The vise of our metal band saw is wound up by hand. Please design the crank for its lead screw. The screw moves the jaw 4 mm a turn over 263 mm and must push it with 1500 N; nothing on the saw may need more than 150 N of hand force.

The screw has a Tr20x4 thread, thrusts against a bronze washer of 15.1 x 28 mm, and ends in a journal 14.95 mm in diameter. Measured from its end face, a 5 mm cross hole lies at 11 mm, and a loose collar 26 mm across begins at 26 mm. The crank's inner face meets this collar, because the clamp draws the screw back through it. A revolving handle, 68 mm long with an M8 x 14 stud and an 18 mm shoulder, points away from the saw.

Coolant and chips reach the crank. We make 1,200 a year and have our own iron foundry.

The jaw's full travel takes 263 / 4 = 66 turns, so I keep the circle small, with the handle 53 mm from the axis. Without friction, 1500 N on the jaw need 1500 x 4 / (2 pi x 53) = 18 N there. Friction adds most of the effort. At a coefficient of 0.15, the thread, 18 mm in mean diameter, takes 1500 x 0.009 x (0.07 + 0.16) = 3.1 N m, and the thrust washer 1500 x 0.15 x 0.0108 = 2.4 N m. Together they need 5.5 / 0.053 = 104 N at the handle, which is below 150.

Our foundry can cast it in grey iron. The mould parts through the middle of a 22 mm thick bar, with 2 degrees of draft each way. A push of 150 N bends the bar with 150 x 0.053 = 8 N m, or about 3 MPa at its weakest section, through the bore and the pin hole.

A tail reaches 56 mm past the axis and offsets part of the weight of arm and handle. The hub stands 4 mm proud of the bar, so only its faced end meets the collar. The cross hole is 4.98 mm, to grip a 5 mm pin. A spot face gives the handle's shoulder a square seat in the cast surface.

The part in CadQuery (millimetres):

```python
"""Crank."""

import cadquery as cq

SPOT = 1.6
JOURNAL_D = 15
CRANK_R = 53
CRANK_T = 22
CRANK_HUB = CRANK_T + 4


def crank_casting():
    """Partly balanced about its hub, and parted through the middle of the bar."""
    outline = (
        cq.Sketch()
        .polygon([(-17, -56), (17, -56), (15, CRANK_R + 14), (-15, CRANK_R + 14), (-17, -56)])
        .vertices("<Y").fillet(8)
        .reset()
        .vertices(">Y").fillet(10)
        .reset()
    )
    bar = (
        cq.Workplane("YZ", origin=(CRANK_T / 2, 0, 0))
        .placeSketch(outline)
        .extrude(CRANK_T / 2, taper=2)
        .faces(">X").edges().fillet(2.5)
        .mirror("YZ", (CRANK_T / 2, 0, 0), union=True)
    )

    # The hub's profile, as (x, r); its neck tapers by 0.4 over 5.5
    end_r = 13.9 - 0.4 * (CRANK_HUB - CRANK_T - 0.5) / 5.5
    profile = (
        cq.Sketch()
        .polygon([
            (CRANK_T / 2, 0),
            (CRANK_HUB, 0),
            (CRANK_HUB, end_r),
            (CRANK_T + 0.5, 13.9),
            (CRANK_T - 1, 15.2),
            (CRANK_T / 2, 15.4),
            (CRANK_T / 2, 0),
        ])
        .vertices(cq.selectors.NearestToPointSelector((CRANK_T + 0.5, 13.9, 0))).fillet(3)
        .reset()
    )
    hub = cq.Workplane("XY").placeSketch(profile).revolve(360, (0, 0, 0), (1, 0, 0))
    return bar.union(hub)


result = (
    crank_casting()
    .copyWorkplane(cq.Workplane("YZ"))
    .circle(JOURNAL_D / 2).cutBlind(CRANK_HUB)
    .moveTo(0, CRANK_R).circle(8 / 2).cutBlind(CRANK_T)
    .moveTo(0, CRANK_R).circle(19 / 2).cutBlind(SPOT)
    .cut(cq.Workplane("XZ", origin=(CRANK_T / 2, 0, 0)).circle(4.98 / 2).extrude(20, both=True))
)
```
